- Closes a spur's chain harness at any link, by hand.
- One end stays for good on a ring of round wire: 3.5 mm wire, 23.5 mm outside, or 2.5 mm wire, 15.5 mm outside. The hook is threaded on before the ring is closed, and is kept cool while the ring's joint is silver-soldered.
- The other end enters an oblong wire link, where about 4 mm is free between the strip links at its two bars. It then holds the next strip link, which is 5.8 mm high and 13 mm wide.
- Pushed on or off with no more than 30 N; a slack chain must not drop out.
- Pull: 150 N along the hook, without a lasting bend.
- Lies against a boot; rain and sweat.
- Two a spur, 400 a year.

A separate spring gate would need a pivot and a second piece. I bend the hook from one length of hard nickel silver flat wire, 1.5 × 5 mm, and let its own end be the spring. It is never softened, because the tongue needs the temper.

The eye for the ring runs out into a 14 mm tongue that slants toward the back and leaves less than 1.5 mm there, so neither ring can escape. The bill is thin enough to enter the link. Between tongue and bill the throat is 5.3 mm, so a 5.8 mm strip link has to spring the tongue by half a millimetre. I estimate a push of 20 N, to be tested. Both lips are flared to lead the link in and out.

The pull bears on the bend of the bill, not on the tongue. With the back 3.7 mm off the line of pull, 150 N gives about 316 MPa, against 500 MPa or more for the hard wire.

CAD program (CadQuery, mm):

```python
"""Hook."""

from math import cos, radians, sin
import cadquery as cq

FLAT_T, FLAT_W = 1.5, 5  # hard flat wire, thickness and width
HOOK_R, HOOK_L = 3.7, 23.5
TONGUE_L, TONGUE_SLANT, TONGUE_LIP, BILL_L, BILL_SLANT, BILL_LIP = 14, 14, 1, 6, 20, 2
LIP_FLARE, LIP_R = 25, 3


def polar(start, length, angle):
    """The point at that length and angle from the start."""
    return start[0] + length * cos(radians(angle)), start[1] + length * sin(radians(angle))


def flared_end(centre, heading, length, lip):
    """Points of a straight that leaves the bend about the centre, flares and ends in a lip."""
    root = polar(centre, HOOK_R, 90 - TONGUE_SLANT if heading < 0 else heading - 90)
    flare = polar(root, length, heading)
    lip_root = polar(flare, 2 * LIP_R * sin(radians(LIP_FLARE / 2)), heading - LIP_FLARE / 2)
    return root, flare, lip_root, polar(lip_root, lip, heading - LIP_FLARE)


# The eye, about the origin, runs out into a spring tongue. The bill goes through any wire link,
# and the next strip link snaps in past the tongue.
tongue = flared_end((0, 0), -TONGUE_SLANT, TONGUE_L, TONGUE_LIP)
bill = flared_end((HOOK_L, 0), 180 - BILL_SLANT, BILL_L, BILL_LIP)

path = (
    cq.Workplane("XY")
    .moveTo(*tongue[3])
    .lineTo(*tongue[2])
    .tangentArcPoint(tongue[1], relative=False)
    .lineTo(*tongue[0])
    .threePointArc((-HOOK_R, 0), (0, -HOOK_R))
    .lineTo(HOOK_L, -HOOK_R)
    .threePointArc((HOOK_L + HOOK_R, 0), bill[0])
    .lineTo(*bill[1])
    .tangentArcPoint(bill[2], relative=False)
    .lineTo(*bill[3])
)

way = polar((0, 0), 1, 180 - TONGUE_SLANT - LIP_FLARE)
section = cq.Plane(origin=(*tongue[3], 0), xDir=(0, 0, 1), normal=(*way, 0))
result = cq.Workplane(section).rect(FLAT_W, FLAT_T).sweep(path)
```
